Behind a robot's elbow joint the forearm leaves at a right angle. This hollow corner piece joins the two. Datum: the point where the elbow's axis and the forearm's axis meet.

Both connections are alike, and each ends 68.5 mm from the datum along its axis. A spigot of 104.95 mm enters up to 10 mm deep. It has twelve radial M3 threads, 5 mm behind the end face, evenly spaced, the first 15° from a 3 mm locating pin. The pin sticks out 3.5 mm behind the face, on the side away from the other connection. A rubber ring 10 mm wide, 116 mm outside and 1.5 mm thick will cover each row of screws and should end flush.

A 3.6 mm wire bundle turns the corner inside and must meet no edge. Stops of the elbow load the piece with 215 Nm, as twist at one end and bending at the other. The arm is seen from all sides. Volume: 2,000 a year.

A smooth quarter bend 116 mm across joins the two connections in the least room and gives the wires a round path. Its bore of 101 mm curves, and the inside of the bend is undercut from both ends, so the piece is gravity die cast in A356 round a sand core. Only the two ports are machined.

The bend's wall is 7.5 mm. The ports are thinner: a 105 mm socket, 10 mm deep, inside a 113 mm seat for the rubber ring, so 4 mm of wall. There 215 Nm gives 215,000 / 36,000 mm³ = 6 MPa, and about 8 MPa with a quarter of the ring lost to screw heads. That is little for a casting.

The twelve countersunk M3 screws share 215 / 0.0525 m = 4,100 N, or 340 N each. A slot 3.4 mm wide and 6 mm deep takes each locating pin, so the forearm can only go on at the right angle.

The model, in CadQuery:

```python
"""Elbow fitting."""

import cadquery as cq

UPPER_ARM_OFFSET, FOREARM_OFFSET = 176, 39.3
LEAD_IN = 0.5
CLEARANCE = {3: 3.4, 4: 4.5, 5: 5.5, 6: 6.6, 8: 9, 10: 11}
COUNTERSINK = 2.24  # ISO 10642 head, in screw diameters
HEAD_SUNK = 0.3
SEAM_GAP = 1
KEY_SLOT = 3.4
KEY_DEPTH = 6

# The elbow joint's port
d = 116
port_z = 67.2
ring_w = 10
ring_t = 1.5
spigot = 105
seam_screw = (3, 10, 12)  # diameter, length, count
seat_r = d / 2 - ring_t
ledge = spigot / 2 - 2

FITTING_L = UPPER_ARM_OFFSET - FOREARM_OFFSET - port_z - SEAM_GAP
FITTING_BEND = FITTING_L - ring_w


def countersink(d, depth):
    """A screw hole's cutter in the port's wall, its cone running on 1 mm beyond the seat."""
    mouth, r = COUNTERSINK * d / 2 + HEAD_SUNK, CLEARANCE[d] / 2
    return (
        cq.Workplane("XZ", origin=(seat_r, 0, -ring_w / 2))
        .polyline([(1, 0), (1, mouth + 1), (r - mouth, r), (-depth, r), (-depth, 0)])
        .close()
        .revolve(360, (0, 0), (1, 0))
        .rotate((0, 0, -ring_w / 2), (1, 0, -ring_w / 2), 30)
    )


def fitting_port():
    """A port's end, its face at z = 0."""
    r = spigot / 2
    port = (
        cq.Workplane("XZ")
        .polyline([(seat_r, -ring_w), (seat_r, 0), (r + LEAD_IN, 0), (r, -LEAD_IN), (r, -ring_w)])
        .close()
        .revolve(360, (0, 0), (0, 1))
    )

    screw = countersink(seam_screw[0], seat_r - r + 1)
    count = seam_screw[2]
    for k in range(count):
        port = port.cut(screw.rotate((0, 0, 0), (0, 0, 1), 360 * (k + 0.5) / count))

    key = cq.Workplane("XY", origin=((seat_r + r) / 2, 0, -KEY_DEPTH)).box(
        seat_r - r + 1, KEY_SLOT, KEY_DEPTH, centered=(True, True, False)
    )
    return port.cut(key)


def fitting_bend():
    """A quarter bend; the elbow's axis and the forearm's meet at its origin."""
    return (
        cq.Workplane("XY", origin=(0, 0, FITTING_BEND))
        .circle(d / 2)
        .circle(ledge)
        .revolve(90, (FITTING_BEND, 0), (FITTING_BEND, -1))
    )


port = fitting_port()

result = (
    fitting_bend()
    .union(port.rotate((0, 0, 0), (0, 0, 1), 180).translate((0, 0, FITTING_L)))
    .union(port.rotate((0, 0, 0), (0, 1, 0), 90).translate((FITTING_L, 0, 0)))
)
```
